The upper rotor of a coaxial toy helicopter is driven by a shaft that runs inside the lower rotor's tube, with 4.1 mN m at up to 2,490 rpm. Measured from the shaft's lower end, a plastic gear grips it from 0 to 4.5 mm, the tube (1.4 mm bore) surrounds it from 5.6 to 46.5, and a plastic hub grips it from 75.0 to a closed seat at 82.5; two opposed 0.6 mm pins in that hub point at the shaft at 81.2 and must keep the hub from pulling off, however it is turned. Gear and hub have 1.25 mm bores; the gear is pressed on first, then the shaft's upper end goes up through the tube and into the hub. If the toy tips over, 3 N act sideways at 93.7 mm, and the shaft must stay straight. Make 200,000 a year.

Sideways bending decides this part. The tube's end lies 47.2 mm below the knock, so the shaft sees 3 × 47.2 = 142 N mm. The tube's bore allows 1.3 mm diameter with 0.1 mm of running clearance, and at that size the stress is 141.6 / 0.2157 = 656 MPa. Annealed stainless would stay bent; 420 hardened to a spring temper springs back. Torsion is under 10 MPa and does not matter.

The shaft is 82.5 mm of plain wire, cut and pointed in a header, with 0.2 mm chamfers that start it in both presses. Knurls rolled at the two ends carry the torque into the plastic. Rolling raises their crests, which must stay within 1.35 mm across, so that the upper knurl passes through the tube.

A ring groove, 0.8 mm wide and 1.05 mm across its bottom, takes the tips of the two pins at 81.2 mm. If it were no wider than the pins, an error of a few hundredths in height could stop them on its edge, and they would not hold the hub. At 0.8 mm the groove leaves 0.1 mm on each side of a pin. Because it runs all round, nothing has to be lined up when the hub is pressed on, which cross holes would require. It lies inside the hub, above the place where the shaft bends most.

The part in build123d (millimetres):

```python
"""Inner shaft. Knurled at both ends (the knurls are not drawn), for the lower gear and the upper hub, and grooved for the cross pins."""

from build123d import *

LOW = (Align.CENTER, Align.CENTER, Align.MIN)
shaft_d, shaft_z, shaft_l, shaft_point = 1.3, 21.3, 82.5, 0.2
upper_z = 96.3
cross_pin_z = 6.2
shaft_groove_d, shaft_groove_w = 1.05, 0.8  # a ring groove for the cross pins' tips at any turn of the shaft, with 0.1 on each side of a pin

with BuildPart() as shaft:
    Cylinder(shaft_d / 2, shaft_l, align=LOW)
    chamfer(shaft.edges().filter_by(GeomType.CIRCLE), shaft_point)
    with BuildSketch(Plane.XY.offset(upper_z + cross_pin_z - shaft_z)):
        Circle(shaft_d)
        Circle(shaft_groove_d / 2, mode=Mode.SUBTRACT)
    extrude(amount=shaft_groove_w / 2, both=True, mode=Mode.SUBTRACT)

result = shaft.part
```
